- Job: seat a planetary gearbox in the sheet-metal bracket of a robot's shoulder.
- Datum: the output-side face, on the gearbox axis; depths run toward the motor.
- Bracket: 6 mm stainless plate from 9 to 15 mm deep, with a 120.4 mm hole.
- Gearbox: its 118 mm flange seats at 30 mm deep. A 90 mm pilot reaches forward from it to 5.5 mm deep. The flange is 7 mm thick, with 16 holes for M5 on a 109 mm circle and a 4 mm dowel midway between two of them.
- A shaft seal, 95 mm outside and 5 mm wide, sits flush with the datum face.
- A 5 mm gauge pin enters that face on the 109 mm circle, opposite the dowel.
- Load: 230 Nm about the axis, reversing.
- 180 a year.

The plate is too thin to centre a gearbox or hold its threads, so a thick ring does both. It is turned from stainless 304 to weld to the bracket, and its seats are finished after welding, when the heat has done its pulling.

The front is 120 mm across and slips into the plate's hole. Behind it a 122 mm collar stops against the plate and sets the depth. The bore is 90 mm for the pilot and opens to 95 mm over the first 5 mm for the seal.

The 16 screws have their threads in the front 14 mm only. The 16 mm behind are drilled to 5.5 mm, so each screw has a long free length to stretch and keeps its tension under reversing load. The 230 Nm is 230 / 0.0545 = 4.2 kN around the circle, or 264 N a screw. The dowel hole is 7 mm deep and the gauge hole 8 mm.

The part in CadQuery (millimetres):

```python
"""Gearbox ring. z runs along the gearbox axis toward the motor; the datum, the output-side face, lies at z = 34."""

import math
import cadquery as cq

WALL_T = 6
WALL_Y = 43
OUTPUT_Y = 34
SEAL_W = 5
RING_END = 64
RING_D = 120
RING_COLLAR_D = 122
GEAR_PILOT_D = 90
SEAL_D = 95
GEAR_PCD, GEAR_SCREWS, RING_THREAD_L, GEAR_PIN_D = 109, 16, 14, 4
GAUGE_D, GAUGE_DEPTH = 5, 8  # takes the headed gauge pin on which the robot's arm rests while the shoulder is zeroed
CLEARANCE = {3: 3.4, 4: 4.5, 5: 5.5, 6: 6.6}


def polar(radius, angle):
    return radius * math.cos(math.radians(angle)), radius * math.sin(math.radians(angle))


def bolt_circle(pcd, count, start=0.0):
    return [polar(pcd / 2, start + 360 * k / count) for k in range(count)]


def half_section(outside, inside):
    """Half of a turned piece, from two chains of (diameter, z)."""
    points = [(d / 2, z) for d, z in outside + inside[::-1]]
    return cq.Workplane("XZ").polyline(points).close()


RING_OUTSIDE = [(RING_D - 1, OUTPUT_Y), (RING_D, OUTPUT_Y + 0.5), (RING_D, WALL_Y + WALL_T), (RING_COLLAR_D, WALL_Y + WALL_T),
                (RING_COLLAR_D, RING_END - 0.5), (RING_COLLAR_D - 1, RING_END)]
RING_INSIDE = [(SEAL_D + 1, OUTPUT_Y), (SEAL_D, OUTPUT_Y + 0.5), (SEAL_D, OUTPUT_Y + SEAL_W), (GEAR_PILOT_D, OUTPUT_Y + SEAL_W),
               (GEAR_PILOT_D, RING_END - 1), (GEAR_PILOT_D + 2, RING_END)]
GEAR_HOLES = bolt_circle(GEAR_PCD, GEAR_SCREWS)
GEAR_PIN, GAUGE_HOLE = bolt_circle(GEAR_PCD, 2, 180 / GEAR_SCREWS)
GEAR_PIN_DEPTH = 7

gauge_hole = (
    cq.Workplane("XY", origin=(0, 0, OUTPUT_Y))
    .pushPoints([GAUGE_HOLE])
    .circle(GAUGE_D / 2)
    .extrude(GAUGE_DEPTH)
)

ring = (
    half_section(RING_OUTSIDE, RING_INSIDE)
    .revolve(360, (0, 0, 0), (0, 1, 0))
    .faces(">Z")
    .workplane(origin=(0, 0, RING_END))
    .pushPoints(GEAR_HOLES)
    .cboreHole(5, CLEARANCE[5], RING_END - OUTPUT_Y - RING_THREAD_L)
    .faces(">Z")
    .workplane(origin=(0, 0, RING_END))
    .pushPoints([GEAR_PIN])
    .hole(GEAR_PIN_D, GEAR_PIN_DEPTH)
    .cut(gauge_hole)
)

result = ring
```
